Two of these, one on each side, carry the rear bumper bar of a 57 kg outdoor robot, which is also lifted and towed by that bar; 200 are needed a year. Taking the robot's centre line and the hull's rear end as datum, the hull's flat side lies 150 out and has two M5 threads, 40 and 22 ahead of the rear end, while the bar's front face stands 52 behind that end and its two M5 screws come from the rear at 121 and 138 out, all at one height. Each arm bears 140 N upward at the bar when the tail is lifted, with shocks of twice that, and 75 N rearward in towing, and it must stay clear of a tyre whose flank turns 159 from the centre line.

Only 9 mm lie between the hull's side and the tyre, so the arm has to be thin there and strong on edge. I cut it from 3 mm 5052 sheet and fold it once; with low button heads of 2.75 it still leaves 3 mm to the tyre.

The arm is 24 high. Lifting gives 140 N × 78 mm = 10.9 N m at the rear screw, and the section through that hole has 285 mm³: 38 MPa, or 77 with the shock, against a yield of about 190.

The flange turns inward for 40 mm behind the hull, and its two 6.4 holes take clinch nuts for the bar's screws. Towing bends the side with 75 N × 22 mm = 1.7 N m, which is about 60 MPa through a screw hole. The shape is symmetrical about its middle height, so one piece turned over serves the other side. Powder coat keeps the weather off.

The part in CadQuery (millimetres):

```python
"""Bumper arm. The left one, about its middle height; the right one is the same, turned over.
x runs outward from the robot's centre line and y rearward; the hull's rear end lies at y = 260."""

import cadquery as cq

SHEET = 3
CLEAR = {3: 3.4, 4: 4.5, 5: 5.5, 6: 6.6}
CLINCH = {3: (4.2, 6.3, 1.5), 4: (5.4, 7.9, 2), 5: (6.4, 8.7, 2), 6: (8.75, 11.05, 4.08)}  # hole, body, height
HULL_X = 150
REAR_BUMPER_Y = 312
ARM_H = 24
ARM_START = 212
ARM_FLANGE = 40
ARM_SCREW_Y = (220, 238)
ARM_SCREW_X = (121, 138)

x = HULL_X + SHEET
arm = (
    cq.Workplane("XY")
    .polyline([
        (x, ARM_START),
        (x, REAR_BUMPER_Y),
        (x - ARM_FLANGE, REAR_BUMPER_Y),
        (x - ARM_FLANGE, REAR_BUMPER_Y - SHEET),
        (x - SHEET, REAR_BUMPER_Y - SHEET),
        (x - SHEET, ARM_START),
    ])
    .close()
    .extrude(ARM_H / 2, both=True)
    .edges(cq.selectors.NearestToPointSelector((x - SHEET, REAR_BUMPER_Y - SHEET, 0)))
    .fillet(SHEET)
    .edges(cq.selectors.NearestToPointSelector((x, REAR_BUMPER_Y, 0)))
    .fillet(2 * SHEET)
)
arm = (
    arm.copyWorkplane(cq.Workplane("YZ", origin=(x, 0, 0)))
    .pushPoints([(y, 0) for y in ARM_SCREW_Y])
    .hole(CLEAR[5], SHEET)
)
arm = (
    arm.copyWorkplane(cq.Workplane("ZX", origin=(0, REAR_BUMPER_Y, 0)))
    .pushPoints([(0, u) for u in ARM_SCREW_X])
    .hole(CLINCH[5][0], SHEET)
)

result = arm
```
